- Datum: motor frame's flat top, below the receptacle's axis; x forward.
- Carries a servo motor's upright power receptacle and houses its leads.
- Receptacle: barrel 34.9 mm; flange 41.3 square, 2.5 thick, with a 1 mm gasket and four 2.9 × 9.5 tapping screws at (±15.9, ±15.9).
- Frame: M3 threads at (±23.2, ±21); a 4 mm hole, 3.5 deep, at (26.6, −10); a 32 mm square window beneath; an M4 earth screw at (23.5, 11), its head 8 mm wide and reaching 5.1 mm up into the box. A flat gasket, 0.8 mm when squeezed, lies between.
- Six leads, 90 to 110 mm long and up to 2.6 mm thick, coil up inside.
- The box must not seat turned round.
- 200 V, IP67; air from the motor may reach 120 °C.
- The frame ends 28.5 mm behind the axis. Height up to 40 mm.
- 6,000 a year.

Live parts at 200 V and hot air call for an insulating, flame-retardant plastic: PBT-GF30 V0, moulded with 2.5 mm walls and a 3 mm roof. The base is 60.5 × 52 mm and the height 35 mm, which gives the coiled leads their room.

The receptacle is screwed on from inside, against a collar 26.5 mm above the base, and its barrel comes up through a 35.5 mm hole. The gasket is then sheltered, and the pilot holes end 1.4 mm below the roof's outer face, so no screw opens a path for water.

Four columns in the corners carry the M3 screws straight down to the gasket, without bending the roof. Their long holes are cored from both mould halves and meet 21.5 mm up, which keeps the core pins short. The heads sink 2.3 mm.

The screw pattern would also accept the box turned half round. A 3.4 mm peg at one side, which enters the frame's single hole, prevents that.

The model, in build123d:

```python
"""Power box. Its origin lies on its underside, below the receptacle and 0.8 mm above the frame's top; x runs forward."""

import math
from build123d import *

DRAFT = 1  # degrees, on castings and mouldings
CLEAR = {3: 3.4, 4: 4.5, 5: 5.5, 6: 6.6}  # clearance holes, by thread
FINE_DRAFT = 0.5
WALL = 2.5  # of the mouldings
BOX_H = 35
BOX_CORNER_R = 3
BOX_ROOF = 3
BOX_ROWS = [(0, -28, 32.5, 26), (6.5, -27.9, 32.4, 25.9), (22, -27.6, 29, 25.6), (BOX_H, -27.4, 28.8, 25.4)]
BOX_SCREW_X, BOX_SCREW_Y = 23.2, 21
BOX_HEAD_D, BOX_HEAD_DEEP, BOX_COLLAR_H = 6.2, 2.3, 5.5
BOX_PEG_AT, BOX_PEG_D, BOX_PEG_OUT = (26.6, -10), 3.4, 3.5  # it lets the box seat one way round only
POWER_RECEPTACLE = dict(barrel=34.9, high=25.5, flange=41.3, holes=31.75, body=28, cups=6)
BOX_SEAT = BOX_H - BOX_ROOF - BOX_COLLAR_H
BOX_HOLE_STEP = BOX_SEAT - 5  # where the pins of the two mould halves meet


def corners(x, y):
    return [(x, y), (-x, y), (-x, -y), (x, -y)]


def lean(depth, angle=DRAFT):
    """How far a drafted wall moves over that depth."""
    return abs(depth) * math.tan(math.radians(angle))


BOX_SCREWS = corners(BOX_SCREW_X, BOX_SCREW_Y)


def outline(points, plane=Plane.XY):
    """A face through points (x, y), or (x, y, corner radius)."""
    with BuildSketch(plane) as face:
        with BuildLine():
            Polyline(*[p[:2] for p in points], close=True)
        make_face()
        for radius in sorted({p[2] for p in points if len(p) == 3}):
            spots = [p[:2] for p in points if p[2:] == (radius,)]
            fillet([v for v in face.vertices() if any(math.dist((v.X, v.Y), spot) < 1e-4 for spot in spots)], radius)
    return face.sketch


def drafted(sketch, start, end, angle=DRAFT, radius=0):
    """A prism over a sketch that lies at z = start and narrows toward z = end, where its edges may be rounded."""
    prism = Solid.extrude(sketch.face(), (0, 0, abs(end - start)))
    prism = prism.draft(prism.faces().filter_by(Plane.XY, reverse=True), Plane.XY, angle)
    if radius:
        prism = prism.fillet(radius, prism.faces().sort_by(Axis.Z)[-1].edges())
    return Pos(0, 0, start) * (prism if end > start else prism.mirror(Plane.XY))


def pin(d, start, end, angle=DRAFT):
    """A round boss or cored hole, d across at z = start, that narrows toward z = end."""
    way = Plane((0, 0, start), z_dir=(0, 0, end - start))
    return Solid.make_cone(d / 2, d / 2 - lean(end - start, angle), abs(end - start), way)


def receptacle_holes(sizes):
    return corners(sizes["holes"] / 2, sizes["holes"] / 2)


def box_sections(inset, top):
    """The power box's outline at each row, set in by a wall."""
    rows = [(min(z, top), rear + inset, front - inset, half - inset) for z, rear, front, half in BOX_ROWS]
    radius = max(BOX_CORNER_R - inset, 1)
    return [outline([(front, half, radius), (rear, half, radius), (rear, -half, radius), (front, -half, radius)], Plane.XY.offset(z)) for z, rear, front, half in rows]


ceiling, barrel = BOX_H - BOX_ROOF, POWER_RECEPTACLE["barrel"]
with BuildPart() as box:
    loft(box_sections(0, BOX_H), ruled=True)
    fillet(box.faces().sort_by(Axis.Z)[-1].edges(), 1.2)
    loft(box_sections(WALL, ceiling), ruled=True, mode=Mode.SUBTRACT)
    # Corner columns, and the collar that the receptacle is screwed to from inside
    with Locations(*BOX_SCREWS):
        add(pin(8.2, ceiling + 1, 0, 0.5))
    web = drafted(outline([(BOX_PEG_AT[0] + 3 + x, BOX_PEG_AT[1] + y) for x, y in corners(3, 1.2)]), ceiling + 1, 0, FINE_DRAFT)
    add(web & Solid.make_loft([face.wire() for face in box_sections(WALL / 2, ceiling + 1)], ruled=True))
    with Locations(BOX_PEG_AT):
        add(pin(BOX_PEG_D + 2 * lean(ceiling + 1, FINE_DRAFT), ceiling + 1, -BOX_PEG_OUT, FINE_DRAFT))
    add(pin(barrel + 6, ceiling + 1, BOX_SEAT))
    with Locations(*receptacle_holes(POWER_RECEPTACLE)):
        add(pin(6.4, ceiling + 1, BOX_SEAT))
    add(pin(barrel + 0.6, BOX_SEAT, BOX_H), mode=Mode.SUBTRACT)
    with Locations(*receptacle_holes(POWER_RECEPTACLE)):
        add(pin(2.45, BOX_SEAT, BOX_H - 1.4, 0.5), mode=Mode.SUBTRACT)
    with Locations(*BOX_SCREWS):
        add(pin(BOX_HEAD_D, BOX_H, BOX_H - BOX_HEAD_DEEP), mode=Mode.SUBTRACT)
        add(pin(CLEAR[3] + 0.2, BOX_H, BOX_HOLE_STEP, 0.5), mode=Mode.SUBTRACT)
        add(pin(4.2, 0, BOX_HOLE_STEP, 0.5), mode=Mode.SUBTRACT)

result = box.part
```
